A hotel's delivery robot should look like a friendly page. This ornament, a bow tie, sits under its screen.

- It lies on a 3 mm plastic brow, which leans back about 28 degrees from upright and curves slightly. The brow ends 6 mm above the bow's middle; past a 0.6 mm seam the screen's bezel, a separate part that lifts off forward and upward, carries on the curve under the rest of the bow.
- The brow has two 5.4 mm holes, 116 mm apart and level with each other. They run horizontally fore and aft, not square to the brow.
- At the bow's mid-height the doors on both sides leave 188 mm between them, and 12 mm lower only 170 mm. The brow ends 2.5 mm short of each door. The doors must open past the bow.
- Nothing behind the brow can be reached once it is fitted, so the bow goes on last, from outside.
- Guests will touch and pull it.
- 3,000 a year, indoors.

The bow carries no load but hands. I mould it as a hollow shell in black ABS: two lobes and a knot, 172 mm across, which leaves 8 mm to the door on each side at mid-height. The tight place is lower down: 12 mm below mid-height the lobes measure 165 mm across, so they end level with the brow's edges, 2.5 mm short of each door. With lobes 2.5 mm longer they would reach the doors' edges there and overhang the brow by 2.5 mm, and a bow that sat a millimetre off would hang in front of an opening door. Shorter tips alone wouldn't cure that, so the whole end of each lobe is drawn in. The wall is 2.2 mm at the rim and about 3 mm at the crown of the lobes; a solid bow would sink as it cooled.

The rim is cut to the curve that the brow and the bezel share, with 0.1 mm to spare, so it can sit down on both. Only the part on the brow takes adhesive, or the bow would tie the bezel down; even so, the bow must be prised off before the bezel can be lifted. A pull at the bow's top edge levers on this lower bond alone, so it must be tried before the adhesive is chosen.

Two pins inside the lobes locate it. They are 3 mm thick at the tip and point square to the brow, as the bow is pushed on that way and the mould opens that way. Crossing a horizontal hole at 28 degrees through a 3 mm wall, such a pin needs just over 4 mm, so it passes the 5.4 mm holes.

CAD program (CadQuery, mm):

```python
"""Bow. x points to the robot's left, y up the brow and z out of it; the origin lies at the bow's middle, 6.5 mm behind the brow's face."""

import math
import cadquery as cq

Y = cq.Vector(0, 1, 0)
SIDES = (1, -1)  # left, right
FULLNESS = 3.4  # exponent of the body's oval
BODY_ROWS = [(-263, 30, 263, 30, 223), (-270, 105, 270, 105, 231), (-274, 185, 273, 185, 236), (-275, 275, 269.5, 275, 238.3),
             (-273, 370, 262, 370, 239), (-270, 475, 253, 472, 239), (-266, 588, 243.5, 577, 239), (-260, 705, 234.5, 675, 239),
             (-252, 825, 226.5, 754, 238), (-229, 927, 219, 819, 234.5), (-187, 1001, 210, 870, 226), (-152, 1050, 197, 909, 214.5),
             (-124, 1077.5, 182, 938, 203.5), (-94, 1085.5, 169, 962, 195), (-66, 1087, 158, 983, 188), (-40, 1087.5, 148, 1002, 181)]
BOW = cq.Plane(origin=(173, 0, 941), xDir=(0, 1, 0), normal=(math.cos(math.radians(28)), 0, math.sin(math.radians(28))))
BOW_HALF = 85.9
BOW_PEG_Y = 58


def tan(degrees):
    return math.tan(math.radians(degrees))


def polar(radius, degrees):
    return radius * math.cos(math.radians(degrees)), radius * math.sin(math.radians(degrees))


def oval_radius(a, b, degrees, fullness=FULLNESS):
    c, s = polar(1, degrees)
    return (abs(c / a) ** fullness + abs(s / b) ** fullness) ** (-1 / fullness)


def oval(a, b, plane, fullness=FULLNESS, count=40):
    """A superellipse of half axes a and b, as a wire."""
    unit = [polar(oval_radius(1, 1, 360 * k / count, fullness), 360 * k / count) for k in range(count)]
    points = [plane.toWorldCoords((a * x, b * y, 0)) for x, y in unit]
    return cq.Wire.assembleEdges([cq.Edge.makeSpline(points, periodic=True, parameters=list(range(count + 1)))])


def skin(inset=0):
    """The body's outer form, or the same so far inside it."""
    rows = [(cq.Vector(xr, 0, zr), cq.Vector(xf, 0, zf), half) for xr, zr, xf, zf, half in BODY_ROWS]
    sections = []
    for k, (rear, front, half) in enumerate(rows):
        below, above = rows[max(k - 1, 0)], rows[min(k + 1, len(rows) - 1)]
        along = (front - rear).normalized()
        up = along.cross(Y)
        rear = rear + along * (inset / (above[0] - below[0]).normalized().dot(up))
        front = front - along * (inset / (above[1] - below[1]).normalized().dot(up))
        half -= inset * math.hypot(1, 2 * (above[2] - below[2]) / (above[0] + above[1] - below[0] - below[1]).dot(up))
        sections.append(oval((front - rear).Length / 2, half, cq.Plane((rear + front) * 0.5, along, up)))
    return cq.Solid.makeLoft(sections)


def bow_form(inset=0):
    """Two lobes and a knot, in the bow's own frame."""
    # The last three points keep the lobe's lower flank level with the brow's edge, 2.5 mm short of the door
    lobe = [(15, 19.5 - inset), (34, 23 - inset), (58, 26.5 - inset), (74.5 - inset / 2, 23 - inset), (84.5 - inset, 11 - inset / 2), (86.5 - inset, 0)]
    knot = [(15, 19.5 - inset), (0, 22 - inset), (-15, 19.5 - inset)]
    form = (
        cq.Workplane("XY")
        .spline(lobe[::-1])
        .spline(knot)
        .spline([(-x, r) for x, r in lobe])
        .close()
        .revolve(180, (0, 0, 0), (1, 0, 0))
    )
    stretch = cq.Matrix([[1, 0, 0, 0], [0, 1, 0, 0], [0, 0, 1.4, 0], [0, 0, 0, 1]])
    return cq.Workplane(obj=form.val().transformGeometry(stretch))


# locating pins
pin = cq.Solid.makeCone(3 / 2, 3 / 2 + 32.2 * tan(0.6), 32.2)
pins = (
    cq.Workplane("XY")
    .pushPoints([(s * BOW_PEG_Y, -11) for s in SIDES])
    .eachpoint(lambda loc: pin.moved(loc))
)

bow = (
    bow_form()
    .intersect(cq.Workplane("XY", origin=(0, 0, -1)).box(2 * BOW_HALF, 100, 51, centered=(True, True, False)))
    .cut(bow_form(2.2).translate((0, 0, -0.01)))
    .cut(cq.Workplane(obj=skin(-0.1).moved(cq.Location(BOW).inverse)))
    .union(pins)
)

result = bow
```
